Each shelf in a cell-culture incubator slides on a pair of these, one at each side; with four shelves that makes 24,000 a year. They must hang on the side walls without tools and stand steam at 121 °C.

Take shelf level as zero height, the wall's face as x = 0 and the hooks' midpoint as y = 0. The wall has upward hooks at y = ±200 mm, 12 mm wide. They stand 2.7 mm proud, from 17 to 28 mm high, with a 1.2 mm gap behind them. The gap ends below in a 45° ramp, which carries a 1 mm sheet edge at 20 mm height.

The shelf is 470 mm square, from y = -238 at the front to 232, and starts 2 mm from the wall. Its side rims are 14 mm high and pass below the hooks. Its back edge is 30 mm high and starts 5.5 mm from the wall, so it passes clear of them. Its front edge turns down 12 mm, ahead of this part's end. It carries 23 kg, so 113 N comes on each side. Drawn out, it must not tip or pull this part off its hooks.

The shelf needs a ledge below it and a stop above its back edge, so the section is a C. It is laser-cut from 1 mm quarter-hard stainless 304 and folded, then electropolished; 304 stands the steam.

The flanges are 15 mm deep and 31 mm apart inside. The shelf's 30 mm back edge runs under the upper one with 1 mm of play, and so cannot rise when the shelf is drawn. At 472 mm the channel supports all but the shelf's front 2 mm. With 113 N spread along the lower flange's edge, 14 mm from the web, the bend sees about 20 MPa. That holds only with the shelf pushed home. Drawn 250 mm, a full shelf has its centre 17 mm beyond the channel's end, and 122 N can stand on the flange's front corner. In soft 304, which yields at 210 MPa, a 1 mm corner folds at about 210 x 1² / 2 = 105 N. So the sheet is quarter-hard 304, which yields at 515 MPa and holds about 257 N there. It takes the bends' 1 mm inside radius, but springs back more than soft sheet, so the folds are overbent to come out square.

For each hook the web has a 13 x 13 mm window and, beside it, a slot. The window goes over the hook; the channel moves down, slides 13 mm and drops 2 mm on to the ramps. That drop locks it against the pull of the shelf, and the slot's lower edge stops it lifting off.

Turned round, the same piece fits the opposite wall.

CAD program (OpenSCAD, mm):

```openscad
// Channel. Goes over the tabs by its windows, slides along and drops into its seats, where the slots' lower edges hold it down. The tabs lie above the shelf's side rims.

$fn = 96;

LINER = 1;  // quarter-hard 304; in soft sheet a drawn shelf folds the flange's corner
TAB_X = 200;
TAB_W = 12;
TAB_L = 12;
HOOK = 20;
HOOK_DROP = 2;
HOOK_SLOT = 3.6;
HOOK_W = TAB_W + 1;
CHANNEL_L = 472;
CHANNEL_D = 15;
SHELF_BACK = 30;

top = SHELF_BACK + 1 + LINER;
passage = HOOK - HOOK_DROP;
eps = 0.01;

// Area between the centres of the bends, running on past the open side.
module core(radius) {
    translate([radius, radius - LINER])
        square([CHANNEL_D, top + LINER - 2 * radius]);
}

// Bent sheet, centred on the plane y = 0.
module folded(wall, length) {
    radius = 2 * wall;
    rotate([90, 0, 0])
        linear_extrude(length, center = true)
            intersection() {
                difference() {
                    offset(r = radius) core(radius);
                    offset(r = radius - wall) core(radius);
                }
                translate([-1, -LINER - 1])
                    square([CHANNEL_D + 1, top + LINER + 2]);
            }
}

// Slot for the seated tab, with the window that passes over it alongside.
module window() {
    translate([-eps, 0, 0])
        rotate([90, 0, 90])
            linear_extrude(LINER + 2 * eps)
                union() {
                    translate([0, passage - HOOK_SLOT])
                        square([HOOK_W, HOOK - passage + HOOK_SLOT]);
                    translate([HOOK_W, passage - TAB_L - 1])
                        square([HOOK_W, TAB_L + 1]);
                }
}

difference() {
    folded(LINER, CHANNEL_L);
    for (y = [-TAB_X - HOOK_W / 2, TAB_X - HOOK_W / 2])
        translate([0, y, 0])
            window();
}
```
